Each aircraft stands on two skids, and this is one of them. Datum is the centre of the rear socket, measured forward.

Two sockets hold the skid, centred at 0 and 96 mm. Each has a 5.2 mm bore and is 19 mm long. Both slide on from the rear and are then glued. The aircraft's mass centre lies above the 51 mm mark, and the straight part must reach at least 65 mm before and behind that point so that it stands level. The front must ride up over mown grass when it lands with some forward speed. Plastic caps with 3.1 mm plugs close both ends.

Allow for 86 N from a stone midway between the sockets. It is used outdoors, twenty a year.

A 5 mm tube slides through the 5.2 mm sockets with room for glue. The wall is 0.8 mm, which leaves a 3.4 mm bore for the caps' plugs.

The free span between the sockets' faces is 77 mm. Taken as simply supported, the stone gives 86 × 77 / 4 = 1,656 N mm. The section modulus is 9.65 mm³, so the stress is 172 MPa. That suits 6061-T6, where a softer alloy would take a set.

The straight part runs from −23 to 127 mm, 74 mm behind the mass centre and 76 ahead of it. Then one 30° bend of 30 mm radius and an 11 mm toe lift the front by 9.5 mm. The radius is six diameters, gentle enough for a thin wall. Only the front is bent, so both sockets can pass over the straight rear end. The tube is anodised all over.

CAD program (FreeCAD, mm):

```python
"""Skid tube. x = 0 is its rear end, 23 mm behind the centre of the rear socket."""

import FreeCAD as App
import Part
from FreeCAD import Vector

SKID_D, SKID_WALL = 5, 0.8
SKID_RUN = 150
SKID_BEND = 30
SKID_BEND_R = 30
SKID_TOE = 11


def skid_rod(radius):
    """Solid rod along the skid's centre line: run, bend and toe."""
    centre = Vector(SKID_RUN, 0, SKID_BEND_R)
    axis = Vector(0, -1, 0)
    section = Part.Face(Part.Wire(Part.makeCircle(radius, Vector(0, 0, 0), Vector(1, 0, 0))))
    bend_start = section.translated(Vector(SKID_RUN, 0, 0))

    run = section.extrude(Vector(SKID_RUN, 0, 0))
    bend = bend_start.revolve(centre, axis, SKID_BEND)
    toe = bend_start.extrude(Vector(SKID_TOE, 0, 0)).rotated(centre, axis, SKID_BEND)
    return run.multiFuse([bend, toe]).removeSplitter()


tube = skid_rod(SKID_D / 2).cut(skid_rod(SKID_D / 2 - SKID_WALL))

result = tube.removeSplitter()
Part.show(result)
```
